A lifting outboard bracket hangs from the boat on two mirrored side plates; this is the starboard one. Positions are from the transom face, the bracket's middle plane and the upper pivot.
- Upper pivot: M8 bolt, 28 mm off the transom.
- Lower pivot: M8 bolt, 110 mm from the upper one. At fitting it must be settable from straight below to 28° outboard, in 7° steps.
- Both bolts clamp the plate against 10 mm sleeves ending 24.8 mm from the middle plane.
- Transom bolts: M8, one level with the upper pivot, one 110 mm below. Their 16 mm washers must pass the pivot bolts, which reach 38 mm from the middle plane on the port side; the plates stay mirror images.
- The pair must fit a patch 125 mm wide and 160 mm high.
- Load: 3.4 kN at the lower pivot, shared by the pair.
- Salt spray; 2,000 a year, with no money for press dies.

The plate needs a cheek for the pivots and a foot for the transom bolts, so it is one angle: 2.5 mm 316 sheet, laser cut, bent once to a 2.5 mm inside radius, polished and passivated. This needs no die.

The flange turns outward, where a spanner reaches the bolts. Its 9 mm holes lie 47 mm from the middle plane: 38 mm to the pivot bolt's end, 8 mm for half a washer and 1 mm to spare. The flange ends at 56 mm, so the pair is 112 mm wide.

The cheek is a fan, because the five lower holes lie on a 110 mm arc. At 7° they are 13.4 mm apart, which leaves 5.1 mm of metal between 8.3 mm holes. The fan's edge runs at 126 mm radius, 11.9 mm beyond them. Half the load on one hole bears 1,700 / (8 × 2.5) = 85 MPa.

CAD program (CadQuery, mm):

```python
"""Transom plate starboard."""

from math import asin, cos, radians, sin, sqrt, tan
import cadquery as cq

BOLT_HOLE = 8.3
FIXING_HOLE = 9  # ISO 273 clearance for the M8 transom bolts
SPAN = 110
STANDOFF = 28
SIDE_PLAY = 0.3
NYLON = 2
SHEET = 2.5
BEND = 2 * SHEET
ARM_WIDTH = 45
MARGIN, FLANGE_CORNER = 15, 5
FOOTPRINT, FIXING_PITCH = 112, 94
FLANGE_LENGTH = SPAN + 2 * MARGIN
RAKE_STEP, RAKE_HOLES = 7, 5
FAN_RADIUS, FAN_SLOPE, FAN_MARGIN, FAN_TOP_CORNER, FAN_TIP_CORNER = 126, 27, 13.5, 12, 10
CHEEK_IN = ARM_WIDTH / 2 + NYLON + SIDE_PLAY
CHEEK_OUT = CHEEK_IN + SHEET


def flange(width, pitch):
    """The flat of a fixing flange: y outward from the middle plane, z = 0 at the upper hole."""
    root = CHEEK_IN + BEND
    return (
        cq.Workplane("YZ")
        .moveTo(root, MARGIN - FLANGE_LENGTH)
        .rect(width / 2 - root, FLANGE_LENGTH, centered=False)
        .pushPoints([(pitch / 2, 0), (pitch / 2, -SPAN)])
        .circle(FIXING_HOLE / 2)
        .extrude(SHEET)
        .edges("|X and >Y")
        .fillet(FLANGE_CORNER)
    )


def transom_cheek():
    """The fan-shaped cheek: x from the transom, z = 0 at the upper pivot."""
    slope, bottom = radians(FAN_SLOPE), MARGIN - FLANGE_LENGTH
    tip_angle = slope + asin(FAN_MARGIN / FAN_RADIUS)
    tip = (STANDOFF + FAN_RADIUS * sin(tip_angle), -FAN_RADIUS * cos(tip_angle))
    shoulder = (STANDOFF + FAN_MARGIN / cos(slope) - MARGIN * tan(slope), MARGIN)
    heel = (STANDOFF - sqrt(FAN_RADIUS**2 - bottom**2), bottom)
    middle = CHEEK_OUT - SHEET / 2
    holes = (
        cq.Workplane("XZ", origin=(STANDOFF, CHEEK_OUT, 0))
        .circle(BOLT_HOLE / 2)
        .polarArray(SPAN, -90, RAKE_STEP, RAKE_HOLES, fill=False)
        .circle(BOLT_HOLE / 2)
        .extrude(SHEET)
    )
    return (
        cq.Workplane("XZ", origin=(0, CHEEK_OUT, 0))
        .polyline([shoulder, (BEND, MARGIN), (BEND, bottom), heel])
        .threePointArc((STANDOFF, -FAN_RADIUS), tip)
        .close()
        .extrude(SHEET)
        .edges(cq.selectors.NearestToPointSelector((shoulder[0], middle, shoulder[1])))
        .fillet(FAN_TOP_CORNER)
        .edges(cq.selectors.NearestToPointSelector((tip[0], middle, tip[1])))
        .fillet(FAN_TIP_CORNER)
        .cut(holes)
    )


def bend():
    """The quarter bend between the cheek and the flange."""
    root = CHEEK_IN + BEND
    outer, inner = BEND * sqrt(0.5), (BEND - SHEET) * sqrt(0.5)
    return (
        cq.Workplane("XY", origin=(0, 0, MARGIN))
        .moveTo(BEND, CHEEK_IN)
        .threePointArc((BEND - outer, root - outer), (0, root))
        .lineTo(SHEET, root)
        .threePointArc((BEND - inner, root - inner), (BEND, CHEEK_OUT))
        .close()
        .extrude(-FLANGE_LENGTH)
    )


cheek = transom_cheek()
foot = flange(FOOTPRINT, FIXING_PITCH)

result = cheek.union(bend()).union(foot)
```
